A cocktail shaker has to go onto a robot's standard tool face and come off again as one finished unit. This part joins the two. Datum: the tool axis; x up, y across; mm.

- Tool face: recess 31.5 H7, 6 deep; four M6 threads, 7.5 deep, at 45° on a 50 circle; one 6 mm dowel hole at (25, 0). The tool end is 73 across.
- Shaker back: flat; 6.1 mm dowel holes at (±25, 0); M4 threads at x = −48 and 58, y = ±13; pockets 11.5 across and 6 deep opposite the M6 threads. Two air hoses leave it at (36, 28), through a rubber grommet 15.4 across that stands 1.5 out.
- The shaker goes on last, with its box already closed.
- Its back stands at most 8 from the tool face.
- Load: 2.1 kg, centred up to 130 from the tool face, shaken at 2 g.
- Wet bar; 3,000 a year.

The box is closed when it arrives, so its screws must come from behind, outside the 73 mm tool end. That gives a plate with two arms: a 70 mm round under the tool face, and a 38 mm wide bar that reaches the M4 threads. The bar clears the hoses' grommet by 1.3 mm.

I cut the outline from 6061-T6 plate by laser, then mill face, pilot and holes in one clamping, so that they agree. The pilot is 31.4 mm across and 4 mm deep. Its 0.05 mm of play all round lets pilot and dowel enter together. Two reamed holes hold the dowels tight; one dowel also enters the tool face.

The plate is 6 mm thick. Shaking gives 2.1 × 19.6 × 0.13 = 5.4 N m, or 51 N at each pair of M4 screws, 106 mm apart. On a 40 mm lever that bends the arm with about 9 MPa. Shaken across, the pairs 26 mm apart take about 210 N, which M4 bears easily. The M6 heads stand in the shaker's pockets.

The model, in CadQuery:

```python
"""Shaker adapter. It goes onto the tool flange first; the finished shaker then goes onto its two dowels."""

import cadquery as cq

CLEAR = {2: 2.4, 2.5: 2.9, 3: 3.4, 4: 4.5, 5: 5.5, 6: 6.6, 8: 9}
PIN_PRESS = 0.03  # reamed under a pin's size
TOOL_RECESS = 31.5
TOOL_BOLT_R = 25
TOOL_DOWEL = 6
BOX_X = (-52, 62)
BOX_Z = (6, 74)
ADAPTER_R = 35
ADAPTER_BORE = 20
ADAPTER_PILOT = 4
ADAPTER_ARM = 38
MOUNT_Y = 13
PILOT_R = TOOL_RECESS / 2 - 0.05  # d9 in the tool face's recess, so that pilot and dowel go in together
SHELVES = (-48, -3, 58)


def mount_screws():
    """They hold the shaker on its adapter, and are driven from behind, beside the tool end, into the M4 threads in the shaker's back."""
    return [(x, k * MOUNT_Y) for x in SHELVES[::2] for k in (-1, 1)]


arm = (
    cq.Workplane("XY")
    .center(sum(BOX_X) / 2, 0)
    .rect(BOX_X[1] - BOX_X[0], ADAPTER_ARM)
    .extrude(BOX_Z[0])
)
plate = cq.Workplane("XY").circle(ADAPTER_R).extrude(BOX_Z[0]).union(arm).edges("|Z").fillet(4)
pilot = cq.Workplane("XY").circle(PILOT_R).extrude(-ADAPTER_PILOT).faces("<Z").edges().chamfer(0.5)

result = (
    plate.union(pilot)
    .faces(">Z")
    .workplane(origin=(0, 0, 0))
    .hole(ADAPTER_BORE)
    .polarArray(TOOL_BOLT_R, 45, 360, 4)
    .hole(CLEAR[6])
    .polarArray(TOOL_BOLT_R, 0, 360, 2)
    .hole(TOOL_DOWEL - PIN_PRESS)
    .pushPoints(mount_screws())
    .hole(CLEAR[4])
)
```
